A linear guide rail has to be mounted on the front of a welded steel beam, and the tube's own face is neither flat nor thick enough for it. Design what goes between them.

The beam is 1,740 mm long and 150 high, with a 4 mm wall. The rail's centreline runs 37 mm above the beam's lower edge. The rail is 20 mm wide and 1,680 long, centred on the beam. M5 screws hold it every 60 mm, the first 30 mm from its end, and they stand 7 mm out of its underside. Its runner blocks are 44 mm wide and begin 4.5 mm above the rail's seat.

The rail sees up to 600 N either way, from a head moving at 500 mm/s. Its seat must be straight within 0.1 mm over the whole length. Our mill takes 2 m. One per machine, 60 a year.

Seven millimetres of screw need somewhere to bite, and a 4 mm wall does not offer it. A steel bar welded to the beam gives both the thread and a surface that can be machined.

I use S235 flat, 25 mm wide and 8 mm thick when finished, cut to the rail's 1,680 mm. The width leaves 2.5 mm on each side of the rail. The thickness just covers the screws.

Welding bends a long thin bar, so machining it beforehand would be wasted. It goes on with 2 mm of stock on the seat. The welded beam then goes on the mill, and the seat is cut straight in one setting.

The 28 M5 holes are tapped after that, over the pad's full thickness. Their 4.2 mm drill goes on through the tube's wall behind, so that the tap can run out and the thread is whole where the screws end. The beam is painted with the seat masked.

CAD program (FreeCAD, mm):

```python
"""Front rail pad: x along the beam from its middle, y up from the rail's centreline (37 above the beam's lower edge), z out from the beam's face; the rail's seat is at z = 8."""

import FreeCAD as App
import Part
from FreeCAD import Vector

RAIL_PITCH = 60
RAIL_PAD = (25, 8)
FRONT_RAIL = 1680


def holes(d, points, depth):
    return [Part.makeCylinder(d / 2, depth, Vector(x, y, 0)) for x, y in points]


def rail_holes(length, pitch=RAIL_PITCH):
    count = int((length - 30) // pitch)
    return [((k - count / 2) * pitch, 0) for k in range(count + 1)]


def pad(section, length, pitch=RAIL_PITCH):
    width, height = section
    part = Part.makeBox(length, width, height, Vector(-length / 2, -width / 2, 0))
    return part.cut(holes(5, rail_holes(length, pitch), height))


def make_front_rail_pad():
    return pad(RAIL_PAD, FRONT_RAIL)


result = make_front_rail_pad()
Part.show(result)
```
